A drone's cargo claw has two side arms, one in front and one behind. Sizes count from the arm's upper pivot, x outward, z up.

- M6 screws pass through at the pivot, at a cross rod (55, -66) and at the jaw's pivot (80, -325).
- A drive pin with a 5.97 mm spigot enters at (4, 30). It swings the arm out by 33°.
- The jaw turns 60° on its pivot. It carries an M5 stop screw at 21 mm radius and a 4 mm index pin at 36 mm, both at 95° from +x when shut and 155° when open. The arm must stop it and let it index at both ends.
- A cover lies on the line from (9, 10) to (70, -58), with 3.5 mm screws at (35.5, -29.3) and (54.2, -50.2).
- A basket's walls reach up to z = -363.
- Load: 100 N down, at x = 37, while the loaded basket is slid in.
- 200 a year.

Everything this arm does happens in one plane, so it is a flat plate, and one laser cut gives outline, window and slots. The bores for pivots, drive pin and index pin are then reamed. It is 4 mm 6061.

The outline runs from the lever above the pivot, along a straight edge where the cover lies, and down to the jaw. It ends at z = -338, 25 mm above the basket's walls.

The load is light. Halfway down, 100 N acts about 32 mm off the arm's middle, which makes 3.2 N m. The plate is 26 mm wide there, less a 7 mm slot, and sees about 9 MPa. So I can afford that long slot and a window higher up to save weight.

The jaw needs no separate stops. Its M5 screw runs in a 5.6 mm arc slot round the lower pivot, whose ends limit the 60°. Two 4.1 mm holes at 36 mm radius take the index pin. The slot lets the jaw pass each hole by 0.5 mm, so the pin always finds it.

The part in build123d (millimetres):

```python
"""Claw arm. From its upper pivot."""

import math
from build123d import *

TAPPING_CLEAR = 3.9
CLAW_T = 4
LEVER_PIN, CLAW_KNEE, CLAW_WRIST = (4, 30), (55, -66), (80, -325)
CLAW_SLOPE = (9, 10), (70, -58)
CLAW_OUTLINE = [(-4, 38, 7), (12, 38, 7), (*CLAW_SLOPE[0], 12), (*CLAW_SLOPE[1], 20), (94, -338, 12), (66, -338, 10), (37, -320, 8), (35, -286, 14), (62, -264, 10),
                (50, -134, 10), (26, -112, 8), (28, -50, 10), (-13, -5, 12)]
CLAW_COVER_SCREWS = [(47, -6.5), (75, -6.5)]
CLAW_WINDOW, CLAW_SLOT = [(36, -74, 2.5), (54, -88, 2.5), (52, -120, 2.5), (35, -106, 2.5)], ((62, -140), (74, -256), 7)
JAW_RANGE = 60
JAW_REST = 95
STOP_R = 21
INDEX_R = 36
INDEX_D = 4
STOP_SLOT = 5.6
YOKE_END = (6, 4)


def polar(radius, degrees, centre=(0, 0)):
    return centre[0] + radius * math.cos(math.radians(degrees)), centre[1] + radius * math.sin(math.radians(degrees))


def turned(points, *angles):
    """The points, turned about the origin by each of the angles."""
    return [(*polar(math.hypot(*p[:2]), a + math.degrees(math.atan2(p[1], p[0]))), *p[2:]) for a in angles for p in points]


def shifted(points, du, dv):
    return [(p[0] + du, p[1] + dv, *p[2:]) for p in points]


SLOPE_ANGLE = math.degrees(math.atan2(CLAW_SLOPE[1][1] - CLAW_SLOPE[0][1], CLAW_SLOPE[1][0] - CLAW_SLOPE[0][0]))
CLAW_COVER_HOLES = shifted(turned(CLAW_COVER_SCREWS, SLOPE_ANGLE), *CLAW_SLOPE[0])


def across(axis, at):
    return {"X": Plane.YZ.offset(at), "Y": Plane.XZ.offset(-at), "Z": Plane.XY.offset(at)}[axis]


def outline(corners, plane=Plane.XY):
    """A sketch through the corners; a third number rounds that corner."""
    turn = sum(a[0] * b[1] - a[1] * b[0] for a, b in zip(corners, [*corners[1:], corners[0]]))
    with BuildSketch(plane) as sketch:
        Polygon(*[c[:2] for c in corners[:: 1 if turn > 0 else -1]], align=None)
        for c in corners:
            if len(c) > 2 and c[2]:
                fillet(sketch.vertices().sort_by_distance((c[0], c[1], 0))[0], c[2])
    return sketch.sketch


def discs(centres, d):
    with BuildSketch() as sketch:
        with Locations(*[c[:2] for c in centres]):
            Circle(d / 2)
    return sketch.sketch


def slot(start, end, width):
    with BuildSketch() as sketch:
        SlotArc(Edge.make_line(start, end), width)
    return sketch.sketch


def pad(axis, shape, a, b, mode=Mode.ADD):
    sketch = outline(shape) if isinstance(shape, list) else shape
    extrude(across(axis, min(a, b)) * sketch, abs(b - a), dir=getattr(Axis, axis).direction, mode=mode)


def pocket(axis, shape, a, b):
    pad(axis, shape, a, b, Mode.SUBTRACT)


def hole(axis, centres, d, a, b):
    pocket(axis, discs(centres, d), a, b)


faces = -CLAW_T / 2, CLAW_T / 2
with BuildSketch() as arc_slot:
    SlotArc(Edge.make_three_point_arc(*[polar(STOP_R, JAW_REST + JAW_RANGE * t, CLAW_WRIST) for t in (0, 0.5, 1)]), STOP_SLOT)
with BuildPart() as arm:
    pad("Y", CLAW_OUTLINE, *faces)
    pocket("Y", CLAW_WINDOW, *faces)
    pocket("Y", slot(*CLAW_SLOT), *faces)
    pocket("Y", arc_slot.sketch, *faces)
    hole("Y", [(0, 0), CLAW_KNEE, CLAW_WRIST], 6.1, *faces)
    hole("Y", [LEVER_PIN], YOKE_END[0], *faces)
    hole("Y", CLAW_COVER_HOLES, TAPPING_CLEAR, *faces)
    hole("Y", [polar(INDEX_R, JAW_REST + a, CLAW_WRIST) for a in (0, JAW_RANGE)], INDEX_D + 0.1, *faces)

result = arm.part
```
